Job: carry a small robot's head on top of its trunk, and leave a passage for leads beneath.

Take the top of the trunk's side flanges as z = 0 and the trunk's middle as x = y = 0. The flanges lie at x = ±47.5 to ±56.5, 35 mm deep in y, with M2 clearance holes at x = ±52.5, y = ±13. The trunk is 40 mm deep between its front and rear plates, 42.4 mm over them, and its side walls' outer faces are at x = ±58.9.

The neck servo sits upside down above. Its 20 mm output disc bears at z = 8.5 on the centre line, with four M2 threads on a 14 mm circle, on the x and y axes, and a centre screw with a 7 mm flange. Those screws come from below.

Front and rear trunk plates end at z = -6.5. Arm leads and a battery plug pass over them and need 12 mm of height. The head weighs 60 g; the servo stalls at 1.47 N m. 300 a year.

The disc bears 8.5 mm above the flanges, so the piece is a raised table with a foot at each end. One strip of 1.2 mm 5052-H32 does it, laser-cut and bent, with no spacers to buy or lose.

The table's underside is at z = 7.3, which leaves 13.8 mm above the trunk plates for leads and plug. Each step has only 3.7 mm of flat between its two bends. That is too low for a vee die, so each end is joggled in an offset die, which presses both bends in one stroke.

An 8 mm centre hole clears the screw's 7 mm flange; the four disc screws, in 2.2 mm holes, locate the deck. At stall each of them takes 1.47 / (4 x 0.007) = 53 N, about 22 MPa of bearing. The foot holes are 2.4 mm, as four bends lie between the two pairs. The feet end at x = ±57.5, inside the side walls. Two windows of 18 x 12 mm flank the neck.

The model, in OpenSCAD:

```openscad
// Deck. The top of the side flanges, the brief's z = 0, lies at z = 97 here; x and y are the brief's.

$fn = 96;

T = 1.2;
BEND_R = 1.2;
SETBACK = T + BEND_R;
M2_CLEAR = 2.2;
M2_WIDE = 2.4;  // where a bend lies between two rows of screws
CENTRE_HOLE = 8;
CORNER_R = 1;
DISC_CIRCLE = 14;
DISC_HOLES = [[DISC_CIRCLE / 2, 0], [0, DISC_CIRCLE / 2], [-DISC_CIRCLE / 2, 0], [0, -DISC_CIRCLE / 2]];
SIDE_TOP = 97;
DECK_TOP = 105.5;
DECK_HALF = 43;
DECK_END = 57.5;
DECK_W = 40;
DECK_SCREWS = [for (s = [-1, 1], y = [-13, 13]) [s * 52.5, y]];
DECK_WINDOW = [18, 12];
DECK_WINDOW_X = 26;
WINDOW_R = 2;
eps = 0.1;

function arc(centre, r, start, end, steps = $fn / 4) =
    [for (i = [0 : steps]) let (a = start + (end - start) * i / steps)
        centre + r * [cos(a), sin(a)]];

module holes(places, d = M2_CLEAR) {
    for (p = places) translate(p) circle(d = d);
}

module rounded_rectangle(size, r) {
    offset(r = r) offset(delta = -r) square(size, center = true);
}

// The bent sheet from the middle to one end, seen along y
module half_profile() {
    upper = [DECK_HALF - SETBACK, DECK_TOP - SETBACK];
    lower = [DECK_HALF + BEND_R, SIDE_TOP + SETBACK];
    polygon(concat(
        [[-eps, DECK_TOP]],
        arc(upper, SETBACK, 90, 0),
        arc(lower, BEND_R, 180, 270),
        [[DECK_END + eps, SIDE_TOP + T], [DECK_END + eps, SIDE_TOP]],
        arc(lower, SETBACK, 270, 180),
        arc(upper, BEND_R, 0, 90),
        [[-eps, DECK_TOP - T]]
    ));
}

// The outline and all the holes, seen from above
module plan() {
    difference() {
        rounded_rectangle([2 * DECK_END, DECK_W], CORNER_R);
        holes([[0, 0]], CENTRE_HOLE);
        holes(DISC_HOLES);
        for (s = [-1, 1])
            translate([s * DECK_WINDOW_X, 0]) rounded_rectangle(DECK_WINDOW, WINDOW_R);
        holes(DECK_SCREWS, M2_WIDE);
    }
}

module deck() {
    intersection() {
        rotate([90, 0, 0])
            linear_extrude(DECK_W + 2 * eps, center = true) {
                half_profile();
                mirror([1, 0]) half_profile();
            }
        translate([0, 0, SIDE_TOP - eps])
            linear_extrude(DECK_TOP - SIDE_TOP + 2 * eps) plan();
    }
}

deck();
```
